Background: a walking trainer's free ankle turns between the end of its shank bar and this outer half. Datum: the ankle axis and the bar's outer face.

- A steel stirrup, 10 mm thick, lies half in the bar and half in this part. It is 48 mm wide and swings from 25 degrees one way to 15 the other.
- Its trunnion runs in a flanged bush, 14 mm outside and 12 long, flange 1 thick.
- Two springs, 10 mm across, lie 18 to either side of the axis, half in each part, from 7 to 58 above it. Shoes 13 wide and 16 high ride on their lower ends and retreat 9 mm upward.
- 6 mm pins stand 10 mm out of the bar, 14.5 below and 42 above the axis.
- M5 threads in the bar, 30 and 54 above.
- Nothing may reach more than 66 above.
- The bush carries about 3.5 kN along the shin.
- 240 a year, either leg.

This is the lid of a small gearbox-like cavity, so I mill it from 6061 and cut all its seats from the joint face. The plate is 54 mm wide and 11 thick, and ends 62 mm above the axis.

The stirrup's room is 6 mm deep and open at the sides and below, which lets it swing. That leaves 5 mm of plate, too little for a 12 mm bush, so a 22 mm boss rises to 18 mm and gives the bush its full length.

The spring channels are 13.2 mm wide and 6 deep, and step to 8 deep where the taller shoes run. Between them stays a solid rib of about 23 mm for the two countersunk M5 and the upper pin. If that pin alone took the 3.5 kN, it would press with 3500 / (6 x 10) = 58 MPa. Screw friction and the lower pin share it. The part is symmetrical, so it fits either leg.

The model, in CadQuery:

```python
"""Ankle cheek. The origin is on the ankle axis, in the joint face; x runs down the shin and z outward, so what lies above the axis has a negative x."""

import cadquery as cq

CLEAR = {2: 2.4, 3: 3.4, 4: 4.5, 5: 5.5, 6: 6.6, 8: 9, 10: 11, 12: 13}  # ISO 273 clearance holes
PIN_PRESS = 0.02  # the bar's holes grip the m6 pins, reamed this much under size; this part's are as much over, and slip on
BAR_T = 14
ANKLE_HALF = 27
ANKLE_UP = 64
ANKLE_DOWN = 20
ANKLE_FLOOR = 7.9
CHEEK_T = 11
ANKLE_BOSS = 22
ANKLE_BOSS_H = 18
ANKLE_PIN = 12
ANKLE_STOP_D = 6
ANKLE_STOP_R = 14.5
CHEEK_SCREWS = [(-30, 0), (-54, 0)]
CHEEK_DOWEL_X = -42
SPRING_Y = 18
SPRING_D = 10
SPRING_L = 51
SHOE_L, SHOE_W, SHOE_H = 7, 13, 16
STIRRUP_T = 10
STIRRUP_LOW = ANKLE_FLOOR + 1.05
STIRRUP_Z = STIRRUP_LOW + STIRRUP_T / 2


def ankle_seats(x, z, pin_hole):
    """What bar and cheek share, round the stirrup's middle at z: its room, the bush seats, the holes of stop pin and dowel, and the channels of springs and shoes."""
    half, seat = SHOE_W / 2 + 0.1, x - SHOE_L - SPRING_L
    room = STIRRUP_Z - ANKLE_FLOOR
    seats = (
        cq.Workplane("XY", origin=(x, 0, z - room))
        .polyline([(ANKLE_DOWN, 30), (-14, 30), (-22, 10), (-22, -10), (-14, -30), (ANKLE_DOWN, -30)])
        .close()
        .extrude(2 * room)
        .edges("|Z and <X")
        .fillet(4)
    )
    pins = cq.Workplane("XY", origin=(x, 0, z - 20))
    seats = seats.union(pins.circle(ANKLE_PIN / 2 + 1).extrude(40))
    for u in (ANKLE_STOP_R, CHEEK_DOWEL_X):
        seats = seats.union(pins.center(u, 0).circle(pin_hole / 2).extrude(40, combine=False))
    for start, height in ((seat, SPRING_D + 2), (x - 20, SHOE_H)):
        channel = (
            cq.Workplane("XY", origin=(start, 0, z))
            .box(x - start, 2 * half, height + 0.2, centered=(False, True, True))
            .edges("|Z and <X")
            .fillet(1.6)
            .edges("|Z and >X")
            .fillet(half - 0.15)
        )
        for y in (-SPRING_Y, SPRING_Y):
            seats = seats.union(channel.translate((0, y, 0)))
    return seats


cheek = (
    cq.Workplane("XY", origin=(-ANKLE_UP + 2, 0, 0))
    .box(ANKLE_UP - 2 + ANKLE_DOWN, 2 * ANKLE_HALF, CHEEK_T, centered=(False, True, False))
    .edges("|Z and <X")
    .fillet(6)
    .edges("|Z and >X")
    .fillet(12)
)

# Holes for ISO 10642 screws.
cheek = (
    cheek.faces(">Z")
    .workplane(origin=(0, 0, 0))
    .pushPoints(CHEEK_SCREWS)
    .cskHole(CLEAR[5], 2.24 * 5, 90)
)

cheek = cheek.union(cq.Workplane("XY").circle(ANKLE_BOSS / 2).extrude(ANKLE_BOSS_H))
cheek = cheek.cut(ankle_seats(0, STIRRUP_Z - BAR_T, ANKLE_STOP_D + PIN_PRESS))

result = cheek
```
